A robot's upper arm has a fitting at each end, one toward the shoulder and one toward the elbow. This part joins them. Datum: its axis and the shoulder fitting's inner stop.

- The stops of the two fittings face each other, 270 mm apart.
- Each fitting has a socket 88.5 mm in diameter and 27 mm deep. Its stop is a ledge that reaches in to 84.3 mm diameter.
- A 5 mm cross pin enters each socket radially, 7 mm from its stop. Both pins lie on one line along the part.
- Wires run through the middle; keep at least 75 mm clear.
- Bending or twisting moment up to 204 N m. Under it, the ends may turn against each other by 0.002 rad at most.
- Mass under 0.6 kg.
- Indoor use, knocks, 0 to 50 °C.
- 600 a year.

Stiffness decides here, not strength. A round tube that fills the sockets puts its metal furthest out, so I start from 6061-T6 pipe, 88.9 × 2.3 mm. Twisting is worse than bending, and 204 N m turns the ends by 204,000 × 270 / (26,000 × 1,174,000) = 0.0018 rad. The bending stress is about 18 MPa at the thinned ends, and more beside the pin holes. Mass is some 0.46 kg.

The pipe is a little too large for the sockets. A lathe faces it to 270 mm and turns a seat of 88.38 mm at each end, 27.3 mm long. That leaves 0.06 mm all round for epoxy, and the extra 0.3 mm keeps the step outside the socket. A 0.5 mm chamfer leads each end in.

At 204 N m of twist the glue sees only about 0.6 MPa. The pins lock the angle, and one jig reams both 5 mm holes, so the two ends can't be clocked differently. Paint covers the middle.

CAD program (CadQuery, mm):

```python
"""Upper tube."""

import cadquery as cq

SHOULDER_OFFSET = 142  # J1 axis to the upper arm
UPPER_ARM = 418
BOND = 0.06
LEAD = 0.5  # lead-in chamfer
FRONT = -60
COUPLING_L = 12  # coupling
SEAT = FRONT - COUPLING_L  # shoulder of the next link
BRANCH = SHOULDER_OFFSET + SEAT  # barrel axis to the shoulder of the branch
TUBE_R, TUBE_BORE = 44.45, 42.15  # pipe 88.9 x 2.3
TUBE_SEAT_R, TUBE_STOP = 44.25, 4
FLARE_H = 31
FLARE_PIN_D = 5
FLARE_PIN_ANGLE = 225
FLARE_PIN_Z = 11
TUBE_L = UPPER_ARM - 2 * (BRANCH + TUBE_STOP)

seat, depth = TUBE_SEAT_R - BOND, FLARE_H - TUBE_STOP + 0.3

tube = (
    cq.Workplane("XZ")
    .polyline([
        (TUBE_BORE, 0),
        (seat - LEAD, 0),
        (seat, LEAD),
        (seat, depth),
        (TUBE_R, depth + 0.5),
        (TUBE_R, TUBE_L - depth - 0.5),
        (seat, TUBE_L - depth),
        (seat, TUBE_L - LEAD),
        (seat - LEAD, TUBE_L),
        (TUBE_BORE, TUBE_L),
    ])
    .close()
    .revolve(360, (0, 0), (0, 1))
)

pin_holes = (
    cq.Workplane("YZ", origin=(TUBE_R, 0, 0))
    .pushPoints([(0, FLARE_PIN_Z - TUBE_STOP), (0, TUBE_L + TUBE_STOP - FLARE_PIN_Z)])
    .circle(FLARE_PIN_D / 2)
    .extrude(-3)
    .rotate((0, 0, 0), (0, 0, 1), FLARE_PIN_ANGLE)
)

result = tube.cut(pin_holes)
```
